- Carries the hinge of a short mast on a drone's roof, with a GPS receiver and compass on top. The mast is raised for flight and folded aft for the case.
- Datum: the centre of a round flat recess in the roof, 32 mm across; y aft, z up.
- Roof: 2 mm screws come up at x ±8.7, y 3 and stand 6.5 mm above the floor. Within 5 mm of the centre line, a catch, a cable grommet and a stub rise up to 2.8 mm and must be spanned.
- Mast: 10.6 wide and 5.8 thick, with a round knuckle of 8 mm diameter on a 2 x 20 mm pin at y -5.3, z 6.9. The pin's knurled ends stand 0.1 mm proud. Raised it leans 34° aft; stowed, 40° more. Both ends need a stop.
- An O-ring, 5 x 1.5 mm, sits on each side of the knuckle in a rebate whose floor is 4.5 mm off centre. It needs about a fifth of squeeze.
- A hand pushes with 3 N, 74 mm from the pin.
- Full sun; 30,000 a year.

Pushed forward against its stop, the mast works as a short lever: 3 N x 74 mm over about 4.5 mm gives some 49 N on the foot's edge. I therefore undercut the front edge of the slot to the mast's 34° lean, so that it meets a face and not a corner. The rear wall is cut down to 8.2 mm above the roof, and the stowed mast lies on it.

The foot is a hollow cone, 27.4 mm across at the base, 23.6 at the top and 12.6 high. It spans what stands on the roof. Two cheeks flank the knuckle about 5.7 mm off centre, which squeezes each ring from 1.5 to about 1.2 mm. Thickened seats behind them take the pin in a 1.99 mm bore, and its knurled ends bite into them and hold it.

It is moulded in ASA, which keeps its colour and toughness in the sun. Two bosses inside take the screws from below, so none shows.

The model, in build123d:

```python
"""Mast foot. Heights are from the hull's seam; the recess's floor, the brief's z = 0, is at 22.4 (RECESS_Z)."""

import math
from build123d import *

PILOT_D = 1.6
BOSS_D = 4.2
PIN_GRIP = 0.01
RECESS_Z = 22.4
FOOT_D, FOOT_TOP_D, FOOT_TOP, FOOT_WALL = 27.4, 23.6, 35, 1.3
FOOT_SCREWS = [(-8.7, 3), (8.7, 3)]
PIVOT_Y = -5.3
PIVOT_Z = 29.3
MAST_PIN_D = 2
MAST_LEAN, MAST_FOLD, SLOT_EDGE_Y = 34, 40, 9.8
MAST_W = 10.6
MAST_T = 5.8
MAST_PLAY = 0.2
KNUCKLE_R = 4
CHEEK_T = 1.3


def tan(degrees):
    return math.tan(math.radians(degrees))


def peg(at, tip, root, d, draft=0.6):
    """A round boss or core pin along Z, d across at its tip and growing toward its root."""
    wide = d + 2 * abs(root - tip) * tan(draft)
    with BuildPart() as pin:
        with BuildSketch(Plane.XZ):
            Polygon((0, tip), (d / 2, tip), (wide / 2, root), (0, root), align=None)
        revolve(axis=Axis.Z)
    return Pos(*at) * pin.part


def pilot(at, tip, root, d):
    """The cored hole for a screw that cuts its own thread: d across at half its depth."""
    return peg(at, tip, root, d - abs(root - tip) * tan(0.6))


def pad(at, tip, root, w, l, r=0.0, draft=0.6, turn=0):
    """A rib, pad or window along Z, w by l at its tip and growing toward its root."""
    grow = abs(root - tip) * tan(draft)
    with BuildPart() as block:
        for z, more in ((tip, 0), (root, grow)):
            with BuildSketch(Plane.XY.offset(z)):
                RectangleRounded(w + 2 * more, l + 2 * more, r + more) if r else Rectangle(w + 2 * more, l + 2 * more)
        loft(ruled=True)
    return Pos(*at) * Rot(Z=turn) * block.part


def across(points, half):
    """A side outline of (y, z) drawn along X to both sides."""
    with BuildPart() as bar:
        with BuildSketch(Plane.YZ):
            add(Face(Wire.make_polygon(points)))
        extrude(amount=half, both=True)
    return bar.part


def rod(start, way, length, d):
    return Solid.make_cylinder(d / 2, length, Plane(start, z_dir=way))


PIVOT = Vector(0, PIVOT_Y, PIVOT_Z)
SLOT_HALF = MAST_W / 2 + MAST_PLAY
CHEEK_X = SLOT_HALF + 0.2
STOP_Y = PIVOT_Y + (FOOT_TOP - PIVOT_Z) * tan(MAST_LEAN) - MAST_T / 2 / math.cos(math.radians(MAST_LEAN))
SLOT_FLOOR = PIVOT_Z + (SLOT_EDGE_Y - PIVOT_Y) / tan(MAST_LEAN + MAST_FOLD) - MAST_T / 2 / math.sin(math.radians(MAST_LEAN + MAST_FOLD))


def foot_body(wall=0.0):
    with BuildPart() as cone:
        with BuildSketch(Plane.XZ) as section:
            Polygon((0, RECESS_Z - wall), (FOOT_D / 2 - wall * 0.85, RECESS_Z - wall), (FOOT_TOP_D / 2 - wall * 0.85, FOOT_TOP - wall), (0, FOOT_TOP - wall), align=None)
            fillet(section.vertices().group_by(Axis.Y)[-1].sort_by(Axis.X)[-1], 1.8 - wall)
        revolve(axis=Axis.Z)
    return cone.part


def foot_slot():
    """The mast swings in this slot, and lies on its floor when stowed."""
    return pad((0, STOP_Y + 11.8), SLOT_FLOOR, FOOT_TOP + 1, 2 * SLOT_HALF, 24)


def foot_stop():
    """The slot's front edge is undercut to the mast's lean: the stop for the raised mast."""
    return across([(STOP_Y - 2 * tan(MAST_LEAN), FOOT_TOP - 2), (STOP_Y, FOOT_TOP - 2), (STOP_Y, FOOT_TOP)], SLOT_HALF - 0.1)


with BuildPart() as room:
    add(foot_body(FOOT_WALL))
    cheeks = [pad((side * (CHEEK_X + CHEEK_T / 2), 0), PIVOT_Z - KNUCKLE_R - 0.4, FOOT_TOP, CHEEK_T, 30) for side in (1, -1)]
    cheeks += [pad((side * (SLOT_HALF + 5), PIVOT_Y), PIVOT_Z - 2.2, FOOT_TOP, 8, 4) for side in (1, -1)]
    add([*cheeks, *(peg(at, RECESS_Z, FOOT_TOP, BOSS_D) for at in FOOT_SCREWS)], mode=Mode.SUBTRACT)
with BuildPart() as foot:
    add(foot_body())
    add([room.part, foot_slot(), foot_stop()], mode=Mode.SUBTRACT)
    add([pilot(at, RECESS_Z + 8, RECESS_Z - 1, PILOT_D) for at in FOOT_SCREWS], mode=Mode.SUBTRACT)
    add(rod(PIVOT - (15, 0, 0), (1, 0, 0), 30, MAST_PIN_D - PIN_GRIP), mode=Mode.SUBTRACT)

result = foot.part
```
